This shaft carries a motor's torque through a robot's forearm to a small bevel gear in the wrist. It runs inside a tube of 22 mm bore that turns at its own speed.

Positions in mm from the rear face of the front bearing, forward positive:
- Front bearing 15 x 24 x 5, inner ring 18 outside, at 0 to 5; a pressed seal collar, bore 15, at 5 to 9.
- Gear, bore 15, at 9 to 25, with a 5 x 5 x 12 key; retaining compound holds it along the shaft.
- Rear bearing 20 x 27 x 4, at -731 to -727; the shaft may float in it.
- Coupling, bore 19.05, mouth at -736, for a 6 x 6 x 18 key. The motor's shaft ends in it at -763.
- The shaft enters the tube from the rear. The coupling then plugs on blind, with 3 mm of end play.
- Torque 4.5 N m, 14 at peak; 2,740 rpm. 1,000 a year.

Length against bore is the difficulty: 785 mm of shaft with 1 mm of air round it. I start from ground 42CrMo4 bar, 20 mm, straight within 0.1, and turn only the ends. The seats are ground.

Between bearings 731 mm apart a 20 mm steel shaft whirls at about 4,500 rpm, so 2,740 is some 0.6 of that. Twist over the plain length is 4.5 N m x 0.712 m / 1,257 N m² = 0.15°.

The front steps down to 17.5 and then 15 mm, so it passes through the bearing from behind. The 17.5 shoulder touches only the inner ring, which is 18 mm outside.

The rear runs at 19.95 in its bearing, free to slide, and at 19.01 in the coupling. It stops 3 mm short of the motor's shaft. A 3 mm cone on its tip finds the coupling's bore during blind assembly.

Each end has one milled key seat.

The model, in CadQuery:

```python
"""Centre shaft, along z, with forward toward +z. The rear face of the front bearing, the brief's zero, lies at z = 571."""

import cadquery as cq

SNUG = 0.01
BOND = 0.02  # play of a seat that is filled with retaining compound
COUPLING_END = -165
END_PLAY = 3  # the shafts are held at the wrist and float here: the lengths between scatter by 1.4 at worst, and warmth adds 0.4
LEAD = 0.5  # lead-in chamfer of seats and shaft ends


class Key:
    """A parallel key to DIN 6885: width, height, length, depth of its seat in the shaft."""

    def __init__(self, w, h, length, sunk):
        self.w, self.h, self.length, self.sunk = w, h, length, sunk


SMALL_KEY, LONG_KEY = Key(5, 5, 12, 3), Key(6, 6, 18, 3.5)
SHAFT_SEAT_X = 571
CENTRE_SHAFT = [  # points (radius, z) from end to end, with the standing edges chamfered
    (16 / 2, -189),
    ((19 + SNUG) / 2, -186),
    ((19 + SNUG) / 2, COUPLING_END + END_PLAY),
    (19.95 / 2, COUPLING_END + END_PLAY + LEAD),
    (19.95 / 2, -150),
    (20 / 2, -150 + LEAD),
    (20 / 2, 562 - LEAD),
    (20 / 2 - LEAD, 562),
    (17.5 / 2, 562),
    (17.5 / 2, SHAFT_SEAT_X - LEAD),
    (17.5 / 2 - LEAD, SHAFT_SEAT_X),
    ((15 + SNUG) / 2, SHAFT_SEAT_X),
    ((15 + SNUG) / 2, 580 - LEAD),
    ((15 - BOND) / 2, 580),
    ((15 - BOND) / 2, 596 - LEAD),
    ((15 - BOND) / 2 - LEAD, 596),
]
KEY_SEATS = [(LONG_KEY, 19, -175), (SMALL_KEY, 15, 588)]  # key, the shaft's diameter, the key's middle


def key_seat(key, d, z):
    """The cutter of a key's seat, from its floor outward on a shaft's +x side."""
    floor = cq.Plane(origin=(d / 2 - key.sunk, 0, z), xDir=(0, 0, 1), normal=(1, 0, 0))
    return cq.Workplane(floor).slot2D(key.length, key.w).extrude(key.sunk + 0.5)


shaft = (
    cq.Workplane("XZ")
    .polyline([(0, -189), *CENTRE_SHAFT, (0, 596)])
    .close()
    .revolve(360, (0, 0, 0), (0, 1, 0))
)
for key, d, z in KEY_SEATS:
    shaft = shaft.cut(key_seat(key, d, z))

result = shaft
```
